Sense wires 1.1 mm thick run between the top row of a battery's cells and its control board, and something must keep wires and board off the metal cans, between which up to 38 V can stand. The row has ten cells, 21.2 mm thick at 23 mm pitch, so that their crowns lie 11.5 to 103.5 mm on either side of the middle and the row ends at 114.1 mm; the frames on the cell ends leave 50.5 mm between them, and a heat spreader hangs 3.1 mm above the crowns. In the valley at mid-length lies a temperature probe, whose plug needs an 8 mm passage 10 mm left of the centre line; the place is dry, carries only the wires' weight, and calls for 20,000 pieces a year.

What is needed is a thin insulator that bridges the valleys between crowns and is not cut through by a wire. Vulcanised fibre 0.5 mm thick does this, and leaves 2.6 mm under the heat spreader for the 1.1 mm wires. It is self-adhesive and sticks to the ten crowns.

The sheet is 50 mm wide, which leaves 0.25 mm to the frame on each side. At 224 mm long it reaches 8.5 mm past the axes of the outer cells and stops 2.1 mm short of the row's ends, so nothing overhangs.

An 8 mm hole at mid-length, 10 mm left of the centre line, passes the probe's plug, so the probe can be glued to its cell before the sheet goes on.

The outline is a plain rectangle with 2 mm corners, so a steel-rule die cuts sheet and hole in one stroke.

The part in build123d (millimetres):

```python
"""Top sheet."""

from build123d import *

CORNER = 2
CELL_L = 70.5
SERIES = 10
PITCH = 23
HOLDER_T = 10
SHEET_T = 0.5
TOP_SHEET = (CELL_L - 2 * HOLDER_T - 0.5, SERIES * PITCH - 6)
PROBE_HOLE = (-10, 0, 8)
size = TOP_SHEET
thickness = SHEET_T
holes = [PROBE_HOLE]
middle = (0, 0)

with BuildPart() as piece:
    with BuildSketch():
        with Locations(middle):
            RectangleRounded(*size, CORNER)
        for x, y, d in holes:
            with Locations((x, y)):
                Circle(d / 2, mode=Mode.SUBTRACT)
    extrude(amount=thickness)

result = piece.part
```
